The hardest-worked compound gear of a servo, last before the output. Datum: underside of its pinion, on its axis; the output lies toward −x.

- Turns on a fixed hardened pin, 1.5 mm across, at up to 120 rpm.
- Input: acetal pinion, 9 teeth, module 0.4, 20 degrees, shift +0.45, 9 mm away toward +x, z 4.2 to 8.1. Reduction 4:1. Below these teeth that gear's body is 8.6 mm across.
- Output: acetal wheel, 26 teeth, module 0.6, 25 degrees, shift +0.1, 11.6 mm away, z −0.8 to 4.2. Reduction 2.17:1.
- Above that wheel its shaft has a collar 7.5 mm across, which must be cleared.
- Two fixed travel stops stand beside the collar from z 4.7 up, their nearest corners 7.7 mm from this gear's axis. The output's fixed bearing boss, 11.5 mm across, starts at z 8.1.
- Another gear lies below z −0.05; a fixed boss is above z 8.2.
- Stall torque 0.17 N m: 45 N on the pinion, 23 N on the wheel.
- Play here is felt at the steering.
- Make 100,000 a year.

Forces of 45 and 23 N on small teeth call for a stronger plastic than plain nylon. PA6-GF30 gives that. Nylon runs well on acetal, but the glass in this grade can wear the acetal on both sides, so the gears are greased, and the acetal teeth need a wear test before the material is settled.

The ratios fix 36 teeth on the wheel and 12 on the pinion. The wheel is 14.8 mm across and passes the output's collar with 0.4 mm to spare and the travel stops with 0.3 mm. The pinion is 4.7 mm long, so the wheel stays 0.5 mm above the output wheel. It is 8.7 mm across and passes the input gear's body with 0.35 mm. Teeth are thinned by only 0.03 and 0.04 module, to keep play low.

The wheel's face is 3 mm, but its web is 1.2 mm: a recess between hub and rim keeps the walls even, so the teeth shrink evenly.

The bore bears on 7.8 mm of the pin. Both forces push the same way, so the pressure is 68 / (1.5 x 7.8) = 5.8 MPa. The bore is 1.53 mm, for 0.03 mm of play.

The model, in FreeCAD:

```python
"""Third gear."""

from math import acos, cos, degrees, pi, radians, sin, tan
import FreeCAD as App
import Part
from FreeCAD import Vector

ROOT_R = 0.4
Z_COVER_BOSS = 35.5
PIN_BOSS_D = 3.6
LEAD_IN = 0.3
Z_MIDDLE_BOSS = 23.3
# module, teeth, shift, addendum, thinning, pressure angle
WHEEL_3 = (0.4, 36, -0.45, 1, 0.04, 20)
PINION_3 = (0.6, 12, 0.25, 1, 0.03, 25)
END_PLAY, WEB_T = 0.1, 1.2  # a gear floats about one END_PLAY each way, which leaves 0.3 between two wheels
GEAR_BORE = 1.53
Z_GEAR_1 = Z_MIDDLE_BOSS + END_PLAY / 2
GEAR_1_H = 3.9
Z_GEAR_3, PINION_3_L, FACE_3, RIM_3_D = Z_GEAR_1 + GEAR_1_H + END_PLAY / 2, 4.7, 3, 10.4


def polar(radius, angle, z):
    return Vector(radius * cos(radians(angle)), radius * sin(radians(angle)), z)


def circles(shape, z):
    """The round edges at that height."""
    return [e for e in shape.Edges
            if isinstance(e.Curve, Part.Circle) and abs(e.CenterOfMass.z - z) < 0.01]


def spline(points):
    curve = Part.BSplineCurve()
    curve.interpolate(points)
    return curve.toShape()


def toothed(z, toothing, tooth_at=None, gap_at=None):
    """Involute teeth with round roots; a tooth or a gap points to the mating gear."""
    module, teeth, shift, addendum, thinning, pressure_angle = toothing
    alpha, pitch = radians(pressure_angle), 360 / teeth
    base, root = module * teeth / 2 * cos(alpha), module * (teeth / 2 + shift - 1.25)
    tip = module * (teeth / 2 + shift + addendum)
    foot = max(base, root + 0.25 * module)
    radii = [foot + (tip - foot) * (k / 4) ** 1.5 for k in range(5)]
    at_base = (pi / 2 + 2 * shift * tan(alpha) - thinning) / teeth + tan(alpha) - alpha
    flank = [(r, degrees(at_base - tan(acos(base / r)) + acos(base / r))) for r in radii]
    first = gap_at + pitch / 2 if tooth_at is None else tooth_at
    edges = []
    for k in range(teeth):
        middle = first + k * pitch
        rising = [polar(r, middle - half, z) for r, half in flank]
        falling = [polar(r, middle + half, z) for r, half in reversed(flank)]
        next_foot = polar(foot, middle + pitch - flank[0][1], z)
        edges += [
            spline(rising),
            Part.Arc(rising[-1], polar(tip, middle, z), falling[0]).toShape(),
            spline(falling),
            Part.Arc(falling[-1], polar(root, middle + pitch / 2, z), next_foot).toShape(),
        ]
    return Part.Face(Part.Wire(edges))


web_top, height = PINION_3_L + WEB_T, Z_COVER_BOSS - END_PLAY - Z_GEAR_3
pinion = toothed(0, PINION_3, tooth_at=180).extrude(Vector(0, 0, PINION_3_L))
wheel = toothed(PINION_3_L, WHEEL_3, gap_at=0).extrude(Vector(0, 0, FACE_3))
recess = Part.makeCone(RIM_3_D / 2, RIM_3_D / 2 + 0.1, FACE_3 - WEB_T, Vector(0, 0, web_top))
boss = Part.makeCone(PIN_BOSS_D / 2 + 0.1, PIN_BOSS_D / 2, height - web_top, Vector(0, 0, web_top))
gear = pinion.fuse(wheel).cut(recess).fuse(boss).removeSplitter()
gear = gear.makeFillet(ROOT_R, circles(gear, web_top))

sink_r = GEAR_BORE / 2 + LEAD_IN
gear = gear.cut(Part.makeCylinder(GEAR_BORE / 2, height + 2, Vector(0, 0, -1)))
gear = gear.cut(Part.makeCone(sink_r, 0, sink_r))

result = gear
Part.show(result)
```
